- Moves two gripper jaws equally and oppositely from one piston rod. Datum: piston axis; x along it, jaws travel along z.
- Each jaw has a plate at y 3.0 to 5.47 mm, one on each side, with a through slot 3.04 mm wide and 9.9 mm long at 35° to x. The two slope opposite ways. Each slot has a 0.5 mm lead-in on its inner edge.
- Outside the plates, the aluminium body has guide slots along x, 3 mm wide, from y 5.5 to 8.2 mm.
- Room between the plates: 6 mm in y, ±4.2 mm in z, 10.5 mm in x, including 3.14 mm of stroke and 0.25 mm of overrun at each end.
- Rod: 3.96 mm with an M3 stud 5.5 mm long, its thread starting 1.3 mm from the shoulder.
- 55 N push; each jaw pushes back with 39 N along z. Greased.
- 1,500 a year.

Both sideways reactions act off the axis and try to twist the driver, so it needs a cam face and an anti-twist face on each side.

A block 6.8 × 5.9 × 7 mm fits between the plates with 0.05 mm a side. From each side a rib 3 mm wide and 5.4 mm long passes through the jaw's slot at 35°. Beyond y 4.9 mm it is cut down to a shoe 2.94 mm high, which runs in the body. At 27.5 N axial per rib, the flank carries 27.5 / sin 35° = 48 N on about 2.4 × 1.4 mm, or 14 MPa. The shoe sees about 4 MPa.

It is milled from 16MnCr5, case-hardened, and ground on flanks and shoes. The 0.5 mm root radii fit inside the slots' lead-ins.

The M3 thread runs right through, with a 4 mm counterbore at both ends to centre the rod. The driver can therefore be fitted either way round.

CAD program (build123d, mm):

```python
"""Cam driver."""

from build123d import *

CAM_ANGLE = 35  # from the piston's axis
PLAY = 0.03
M3 = 3
GUIDE_W = 3
ROOT_R = 0.5  # in the inside corners of hardened pieces
RIB_W, RIB_L, RIB_TIP_Y, RIB_EDGE = 3, 5.4, 8, 0.3
SHOE_H, SHOE_Y = GUIDE_W - 2 * PLAY, 4.9  # each rib ends in a shoe with two flats of 2.8 x 2.2
DRIVER_L, DRIVER_W, DRIVER_H = 6.8, 5.9, 7
DRIVER_PILOT_D, DRIVER_PILOT_DEPTH = 4, 1  # at both ends, so the driver works either way round


def side_plane(y):
    """The plane at y, with x and z as its sketch axes; it looks toward -y."""
    return Plane.XZ.offset(-y)


def face_edges(part, axis, end):
    """The outline of a part's first (0) or last (-1) flat face along an axis."""
    return ShapeList(edge for face in part.faces().filter_by(axis).group_by(axis)[end] for edge in face.outer_wire().edges())


with BuildPart() as driver:
    Box(DRIVER_L, DRIVER_W, DRIVER_H)
    # One rib for each jaw, sloping opposite ways
    for side in (-1, 1):
        with BuildSketch(side_plane(side * DRIVER_W / 2)):
            SlotOverall(RIB_L, RIB_W, rotation=side * CAM_ANGLE)
        extrude(amount=-side * (RIB_TIP_Y - DRIVER_W / 2))
    fillet([edge for face in driver.faces().filter_by(Axis.Y) for wire in face.inner_wires() for edge in wire.edges()], ROOT_R)
    # The ribs' ends are cut down to shoes, which run in the body's guide slots
    with BuildSketch(Plane.YZ):
        with GridLocations(2 * SHOE_Y + RIB_TIP_Y, SHOE_H + DRIVER_H, 2, 2):
            RectangleRounded(RIB_TIP_Y, DRIVER_H, ROOT_R)
    extrude(amount=DRIVER_L / 2, both=True, mode=Mode.SUBTRACT)
    chamfer(face_edges(driver, Axis.Y, 0) + face_edges(driver, Axis.Y, -1), RIB_EDGE)
    with Locations(Plane.YZ.offset(DRIVER_L / 2), Plane.ZY.offset(DRIVER_L / 2)):
        CounterBoreHole(M3 / 2, DRIVER_PILOT_D / 2, DRIVER_PILOT_DEPTH, DRIVER_L / 2)

result = driver.part
```
